A small tracked vehicle's sprocket overhangs its 3 mm steel hull wall, and this part must keep the track's pull from bending that wall. Measured from the drive axis, the wall runs from 139 mm below to a ledge 156 mm above; the track's inner edge is 63 mm outside it. A bearing housing with a 150 mm flange, 14 mm thick, and an 85 mm pilot seats on the part, held by four M10 bolts on a 125 mm circle at 45 degrees, which pass on through the wall. The part itself is welded to the wall's outer face and painted with the hull. At peak the track pulls forward with 3.2 kN, 153 mm outside the wall. It meets mud and water, and 40 are needed a year.

The pull makes a moment of 3.2 kN x 0.153 m = 490 N m about a vertical axis, pressing one side of the seat in and pulling the other out. Two upright flanges resist this as beams, so the part is a channel in 4 mm S235, laser-cut and bent twice. The weld to the wall runs all round: it holds the flanges' ends, without which the side pulled out would lift off the wall, and it keeps water from creeping between the sheets.

It is 170 mm wide, which leaves 6 mm each side of the 150 mm flange, and 270 mm tall, nearly the full height between floor and ledge. The flanges stand 30 mm out, 33 mm short of the track.

Each flange takes about 490 / 0.166 = 2.95 kN. Through bolts 88 mm apart, that bends it by about 134 N m. Beside the pilot hole the section modulus is about 920 mm³, so the stress is near 145 MPa, below the steel's 235 MPa yield even without help from the wall. The pilot hole is 85.6 mm and the bolt holes 12 mm.

CAD program (FreeCAD, mm):

```python
"""Drive doubler. An upright channel between floor and ledge, whose flanges take the track's pull off the wall. The origin lies on the drive axis at the wall's outer face; Z points away from the hull, Y up."""

import math
import FreeCAD as App
import Part
from FreeCAD import Vector

DOUBLER = (170, 270, 30)
DOUBLER_T = 4
DRIVE_PILOT = 85
DRIVE_PCD = 125


def polar(d, count, start=45):
    return [(d / 2 * math.cos(math.radians(a)), d / 2 * math.sin(math.radians(a))) for a in (start + 360 * k / count for k in range(count))]


def block(width, height, depth, z, r):
    """A box standing on z, with its two upright edges at z rounded."""
    box = Part.makeBox(width, height, depth, Vector(-width / 2, -height / 2, z))
    edges = [e for e in box.Edges if abs(e.CenterOfMass.y) < 1e-6 and abs(e.CenterOfMass.z - z) < 1e-6]
    return box.makeFillet(r, edges)


width, height, flange = DOUBLER
doubler = block(width, height, flange, 0, 2 * DOUBLER_T).cut(block(width - 2 * DOUBLER_T, height, flange, DOUBLER_T, DOUBLER_T))

drills = [Part.makeCylinder((DRIVE_PILOT + 0.6) / 2, DOUBLER_T)]
drills += [Part.makeCylinder(12 / 2, DOUBLER_T, Vector(x, y, 0)) for x, y in polar(DRIVE_PCD, 4)]
doubler = doubler.cut(drills).removeSplitter()

result = doubler
Part.show(result)
```
